- Air tubes and cables leave a pump tray downward through seven round holes of 32 mm. This part lines one hole and keeps leaked acid from running down through it.
- The tray is PP, 20 mm thick. Its top is z = 0.
- The thickest bundle is four tubes of 6 mm. It must pass freely and may hang loose.
- Worst leak: 15 L/min of buffered hydrofluoric acid. It leaves the tray through a slot 150 mm wide, open down to the tray's top.
- Below the tray is an open base with pipework, which must stay dry.
- No load beyond the tubes' own weight.
- 280 pieces a year.

A bare hole would drain the tray into the base, so the hole needs a rim higher than the worst leak. Over the slot the acid rises (0.00025 / (1.7 × 0.15))^(2/3) = 0.010 m above the tray. I let the collar stand 15 mm high, half as much again.

PP pipe of 32 mm welds to the tray, so it needs no seal that acid could creep under. As bought it measures 32.0 to 32.3 mm outside, up to 0.3 mm too much for a hole of 32 mm. So I ask the tray's designer to rout its seven holes to 32.5 mm: the collars then drop in with 0.2 to 0.5 mm of play, which the weld closes. Its 2.9 mm wall leaves a bore of 26.2 mm. Four 6 mm tubes fill a circle of 14.5 mm and slide through easily.

The piece is 35 mm long: 20 mm in the tray, flush with its underside, and 15 mm above. Two saw cuts make it.

The part in CadQuery (millimetres):

```python
"""Bay collar. Here z = 0 is its lower end, flush with the tray's underside; the tray's top is at z = 20."""

import cadquery as cq

BAY_T = 20  # the pumps' tray is thick enough for blind threads and gutters
PASS_D, PASS_H = 32, 15  # air tubes and cables leave the tray through welded collars
PIPES = {20: (1.9, 28, 27, 14), 25: (2.3, 33, 30, 16), 32: (2.9, 41, 37, 18), 50: (4.6, 64, 50, 23)}  # socket fusion: wall, fitting's outside, reach, socket depth


def ring(outer, inner, length):
    return cq.Workplane("XY").circle(outer / 2).circle(inner / 2).extrude(length)


d = PASS_D
length = BAY_T + PASS_H

result = ring(d, d - 2 * PIPES[d][0], length)
```
